- Closes the gearbox in a robot cleaner's right wheel arm, and supports its shafts' outer ends.
- Coordinates are (forward, up) from the wheel axle with the arm raised; depth is outward from the gearbox's flat rim.
- Wheel shaft: Ø5.5 stub at (0, 0), to depth 2.0, 87 rpm, 23 N in a bump.
- Gear pins: Ø2, to depth 1.4, at (18.1, 3.2), (32.7, −5.2), (37.1, 7.0).
- Gears: a Ø26.4 wheel turns on the first pin, 0.4 inside the rim; the Ø4.4 hubs on all three pins end 0.15 inside it.
- Arm pivot: Ø4 fixed pin at (55, −11), in a Ø9.6 sleeve of the case that ends at the rim. The sleeve's bore is Ø4.8 there, so the lid must carry the arm's outer end on the pin.
- Case: 1.8 mm side wall; bosses for 2.2 mm screws at (−13, 13.5), (45, −11), (57, 16.5), ending 1.5 inside the rim.
- The arm drops 28°. It must then land on a fixed flange, top at −16.6, starting at depth 3.2, with 14 N.
- By then it must also have pushed a switch lever, tip at depth 5.8, back to 35.6 forward, 5 up.
- Fixed housing wall at depth 3.2 behind the point 22 forward.
- Grease inside, dust outside. 60,000 a year.

Shaft distances decide how the gears run, so the lid is moulded in 30 % glass-filled nylon, the stiff choice that also serves as a plain bearing. It is a 2.2 mm plate. A 1 mm lip fits inside the case wall with 0.1 mm of play and centres it.

The wheel stub runs in a 5.7 mm bore: 23 N on 5.5 × 2 mm is 2.1 MPa at 25 mm/s. The arm's outer end turns on the pivot pin in a 4.2 mm bore. The gear pins enter blind holes 1.5 mm deep, which shut them in. Rings sunk 0.6 mm round two of them leave the gears' gate scars free.

Two 4.4 mm pegs stand on the outside. One, 3 mm long at (35, −4.2), lands on the flange at full drop; 14 N gives it about 3 MPa at its root. The other, 7 mm long at (47.4, 11.3), swings back onto the switch lever. Both lie ahead of the housing wall and are cored against sink marks. The screw heads are sunk 2 mm.

The model, in build123d:

```python
"""Right arm lid. x forward and y up from the wheel axle, z outward; the gearbox's rim, depth 0, is at z = 13.4 (CASE_H).
FLOOR_Z, FLOOR_TOP, AXLE_Z, FLANGE_Z and SWITCH_Z are heights above the floor.
SWITCH_AT is (right of the robot's centre, forward of the axle)."""

import math
from build123d import *

WALL = 3
THIN = 1.8
DRAFT = 0.6
SMALL_CLEAR_D = 2.5
FLOOR_Z = 11
FLOOR_TOP = FLOOR_Z + WALL


def polar(radius, angle, centre=(0, 0)):
    return centre[0] + radius * math.cos(math.radians(angle)), centre[1] + radius * math.sin(math.radians(angle))


CASE_H = 13.4
BOX_H = 15.6
PINION_Z, PIN_D, PIN_L, GEAR_HUB_D = 14, 2, 14, 4.4
GATE_SINK, RELIEF_D = 0.6, 10.4
STUB_D = 5.5
REDUCTION = ((0.8, 32, PINION_Z), (0.6, 42, PINION_Z), (0.5, 38, PINION_Z), (0.5, 40, PINION_Z))  # module, wheel, pinion; from the output back


def train(stages, directions, turn=0):
    """Place and turn (x, y, angle) of each shaft from the output to the motor, with the teeth in mesh."""
    shafts = [(0, 0, turn)]
    for (module, wheel, pinion), way in zip(stages, directions):
        x, y, turn = shafts[-1]
        shafts.append((*polar(module * (wheel + pinion) / 2, way, (x, y)), way + 180 - 180 / pinion + (way - turn) * wheel / pinion))
    return shafts


WHEEL_WAYS = (10, -30, 70, 5)
WHEEL_TRAIN = train(REDUCTION, WHEEL_WAYS)
WHEEL_D = 66
AXLE_Z = WHEEL_D / 2
PIVOT = (55, -11)
PIVOT_D = 4
SLEEVE_D = 10.8
ARM_DROP = 28
ARM_SCREWS = [(-13, 13.5), (45, -11), (57, 16.5)]
FLANGE_Z = FLOOR_TOP + 2.4
PEG_D, PEG_BACK = 4.4, 20  # the peg on the lid lands on the housing's flange at full drop
PEG = (PIVOT[0] - PEG_BACK, PIVOT[1] + (FLANGE_Z + PEG_D / 2 - AXLE_Z - PIVOT[1] + PEG_BACK * math.sin(math.radians(ARM_DROP))) / math.cos(math.radians(ARM_DROP)))
SWITCH_AT = (147, 29)
SWITCH_Z = 36
LEVER_PRESSED = 6.6
DROPPED = (SWITCH_AT[1] + LEVER_PRESSED + PEG_D / 2 - PIVOT[0], SWITCH_Z + 2.1 - AXLE_Z - PIVOT[1])  # a second peg trips the lever at two thirds of the drop
SWITCH_PEG = polar(math.hypot(*DROPPED), math.degrees(math.atan2(DROPPED[1], DROPPED[0])) - ARM_DROP, PIVOT)
SUBTRACT = Mode.SUBTRACT


def disc(d, x=0, y=0):
    return Face(Wire.make_circle(d / 2, Plane((x, y, 0))))


def discs(d, points):
    return [disc(d, x, y) for x, y, *_ in points]


def grown(face, by):
    """The face with all its edges moved outward."""
    outer, *inner = (Face(wire.offset_2d(way * by, Kind.INTERSECTION)) for wire, way in [(face.outer_wire(), 1)] + [(wire, -1) for wire in face.inner_wires()])
    return (outer - inner).face() if inner else outer


def outline(*steps):
    """A closed figure through points (x, y); a pair of points is an arc through the first to the second."""
    edges, here = [], steps[0]
    for step in (*steps[1:], steps[0]):
        arc = isinstance(step[0], tuple)
        to = step[1] if arc else step
        if math.dist(here, to) > 1e-6:
            edges.append(Edge.make_three_point_arc(here, *step) if arc else Edge.make_line(here, to))
        here = to
    return Face(Wire(edges))


def hull(circles, inset=0):
    """The figure that a band stretched round circles (x, y, r) encloses."""
    outer = [max(circles, key=lambda c: polar(1, a)[0] * c[0] + polar(1, a)[1] * c[1] + c[2]) for a in range(360)]
    ring = [c for c, before in zip(outer, outer[-1:] + outer) if c != before]
    normals = [math.degrees(math.atan2(b[1] - a[1], b[0] - a[0]) - math.acos((a[2] - b[2]) / math.dist(a[:2], b[:2]))) for a, b in zip(ring, ring[1:] + ring)]
    steps = []
    for (x, y, r), start, end in zip(ring, normals[-1:] + normals, normals):
        on = lambda angle: polar(r - inset, angle, (x, y))
        steps += [on(start), (on(start + (end - start) % 360 / 2), on(end))]
    return outline(*steps)


def edges_at(shape, level, on=Plane.XY):
    return [edge for edge in shape.edges() if all(abs(on.to_local_coords(edge @ t).Z - level) < 0.001 for t in (0, 0.5, 1))]


def prisms(sketches, start, end, draft=DRAFT, on=Plane.XY, tip=0, root=0):
    """Sketches extruded from one level of a plane to another, tapering on the way.
    tip rounds the edges of the far end, such as a pocket's floor; root blends the foot into the face that it stands on."""
    way, solids = on.z_dir * math.copysign(1, end - start), []
    for face in [f for sketch in (sketches if isinstance(sketches, list) else [sketches]) for f in sketch.faces()]:
        solid = Solid.extrude(on.offset(start) * face, on.z_dir * (end - start))
        walls = [f for f in solid.faces() if abs(f.normal_at().dot(way)) < 0.01]
        solid = solid.draft(walls, Plane(on.offset(start).origin, z_dir=way), draft) if draft else solid
        if tip:
            solid = solid.fillet(tip, edges_at(solid, end, on))
        if root:
            solid += Solid.extrude(on.offset(start) * grown(face, root + 0.1), way * -0.2)
            solid = solid.fillet(root, [edge for edge in edges_at(solid, start, on) if edge.distance_to(on.offset(start) * face) < 0.01])
        solids.append(solid)
    return solids


def pad(*args, **words):
    add(prisms(*args, **words))


def pocket(*args, **words):
    add(prisms(*args, **words), mode=SUBTRACT)


def holes(d, points, start, end, on=Plane.XY):
    pocket(discs(d, points), start, end, 0, on)


def lead_ins(d, points, mouth, way):
    """Chamfers at the mouths of bores that run up (1) or down (-1) from that level."""
    pocket(discs(d + 0.8, points), mouth, mouth + 0.5 * way, 45)


def case_circles(shafts, stages):
    """Room for each wheel, and for the motor's screws."""
    return [(x, y, module * (count / 2 + 1) + 0.9 + THIN) for (x, y, _), (module, count, _) in zip(shafts, stages)] + [(*shafts[-1][:2], 14)]


def gate_reliefs(shafts, face, way):
    """Rings sunk in a wall or lid, in which the scars of the gears' gates run free; the hubs bear on the lands inside."""
    pocket([disc(RELIEF_D, x, y) - disc(GEAR_HUB_D, x, y) for x, y, _ in shafts], face, face + way * GATE_SINK, 0)


def gear_lid(circles, shafts, screws, keep_clear):
    """The lid: a lip centres it, and its screws are sunk."""
    pad(hull(circles), CASE_H, BOX_H, 0)
    x, y, r = circles[1]  # the wheel that runs next to the lid
    lip = hull(circles, THIN + 0.1) - hull(circles, THIN + 1.1) - disc(2 * r + 2, x, y) - discs(12, keep_clear)
    pad(lip, CASE_H, CASE_H - 1, 0)
    gate_reliefs(shafts[1:-1][:2], CASE_H, 1)
    holes(PIN_D + 0.1, shafts[1:-1], CASE_H, (BOX_H + PIN_L) / 2 + 0.1)
    lead_ins(PIN_D, shafts[1:-1], CASE_H, 1)
    if screws:
        pad(discs(6.6, screws), CASE_H, CASE_H - 1.5, 0)
        holes(4.6, screws, BOX_H, BOX_H - 2)
        holes(SMALL_CLEAR_D, screws, BOX_H, 0)
        holes(STUB_D + 0.2, [(0, 0)], CASE_H, BOX_H)


ARM_CIRCLES = case_circles(WHEEL_TRAIN, REDUCTION) + [(*PIVOT, SLEEVE_D / 2 + 0.6), (*ARM_SCREWS[0], 5.6), (*ARM_SCREWS[2], 5.6)]

with BuildPart() as lid:
    gear_lid(ARM_CIRCLES, WHEEL_TRAIN, ARM_SCREWS, [PIVOT] + ARM_SCREWS)
    holes(PIVOT_D + 0.2, [PIVOT], CASE_H, BOX_H)
    for peg, length in ((PEG, 3), (SWITCH_PEG, 7)):
        pad(disc(PEG_D, *peg), BOX_H, BOX_H + length, 0)
        holes(1.8, [peg], BOX_H + length, BOX_H)

result = lid.part
```
